- **Job:** clear front of a wall case. It swings up 192° to lean on the wall, and lifts out for cleaning.
- **Datum:** the swing axis at mid-width; x to the side, y to the rear, z up, cover shut.
- **Side walls:** x = ±124.5 to ±127.5. Each has a 5.8 mm round seat on the axis, open upward at full width. They must guide the cover sideways, also when raised.
- **Top plate:** front edge at y = 2.5, from z = 1.5 to 4.5. Reliefs 5 wide and 2.5 mm deep at x = ±122.5.
- **Bottom plate:** z = -341.5 to -338.5, with a finger notch 25 mm wide at x = 0, back to y = 3.5.
- **Stop:** at x = 0, y = 1.5, z = -318.5.
- **Limits:** 2 N to hold it level by the lower edge, 5 N to lift it out, and gaps of 1.5 mm at the sides and foot. No hardware may show.
- **Quantity:** 2,000 a year.

With no hardware allowed, the pivots are cut in one with the pane, by laser from 3 mm clear acrylic. The pane is 248 by 339.5 mm, with 0.5 mm free at each side and 0.8 mm at the foot once the ears have settled. It weighs about 2.9 N, so holding it level takes 1.45 N.

Each ear is 3 mm long and 4.6 mm high. Its section has a diagonal of 5.49 mm, which turns in the 5.8 mm seat like a pin.

The pane extends only 2 mm above the axis, to pass the top plate. When raised, that strip lies within the seat's circle and would find no wall beside it. So a horn 3 mm wide stands at each top corner, just inboard of the ear, up to z = 4.5. Raised, it points down past the seat and bears on the side wall.

A tab, 20 wide and 3.5 mm long, hangs in the finger notch with 2 mm free behind it. Roots are rounded, 0.5 mm at the ears and horns and 1 mm at the tab, because acrylic is notch sensitive.

The model, in OpenSCAD:

```openscad
// Cover. Front pane with an ear and a horn at each top corner and a lift tab.
//
// Drawn flat: x runs along the ears, y is up (the brief's z), and z runs to the front from the pane's rear face.
// The swing axis is at y = 0, z = 1.5.

$fn = 96;

WIDTH = 255;
HEIGHT = 346;
WALL = 3; // sheet of the frame and the back
PANE = 3; // sheet of the cover; all sheet is extruded, within 0.1 of its thickness
INNER_W = WIDTH - 2 * WALL;
PIVOT_DOWN = 4.5;
PIVOT_Z = HEIGHT - PIVOT_DOWN;
GAP = 0.5; // to each side
FOOT_GAP = 1; // to the bottom; 0.8 once the ears have settled in their seats
EAR_L = 3;
EAR_H = 4.6; // the ear's diagonal turns in its seat with 0.3 of play
PANE_RISE = 2; // from the pivot to the upper edge, which turns 0.4 clear of the top plate
HORN_W = 3; // a horn over each ear bears on the side while the cover is raised
TAB_W = 20;
TAB_L = 3.5; // lift tab, in the finger notch and just short of the case's underside
CORNER_R = 1;
PANE_W = INNER_W - 2 * GAP;
PANE_DROP = PIVOT_Z - WALL - FOOT_GAP; // from the pivot to the lower edge
HORN_X = (PANE_W - HORN_W) / 2;
EAR_X = (PANE_W + EAR_L) / 2;

module tab() {
    translate([-TAB_W / 2, -PANE_DROP - TAB_L])
        square([TAB_W, TAB_L]);
}

module horns() {
    for (x = [-HORN_X, HORN_X])
        translate([x - HORN_W / 2, 0])
            square([HORN_W, PIVOT_DOWN]);
}

module ears() {
    for (x = [-EAR_X, EAR_X])
        translate([x, 0])
            square([EAR_L, EAR_H], center = true);
}

// The horns cover the pane's rounded upper corners.
module pane() {
    offset(r = -CORNER_R)
        offset(r = 2 * CORNER_R)
            offset(delta = -CORNER_R)
                union() {
                    translate([-PANE_W / 2, -PANE_DROP])
                        square([PANE_W, PANE_DROP + PANE_RISE]);
                    tab();
                }
}

module cover() {
    linear_extrude(height = PANE)
        offset(r = -GAP) // roots of the ears and horns
            offset(delta = GAP)
                union() {
                    pane();
                    horns();
                    ears();
                }
}

cover();
```
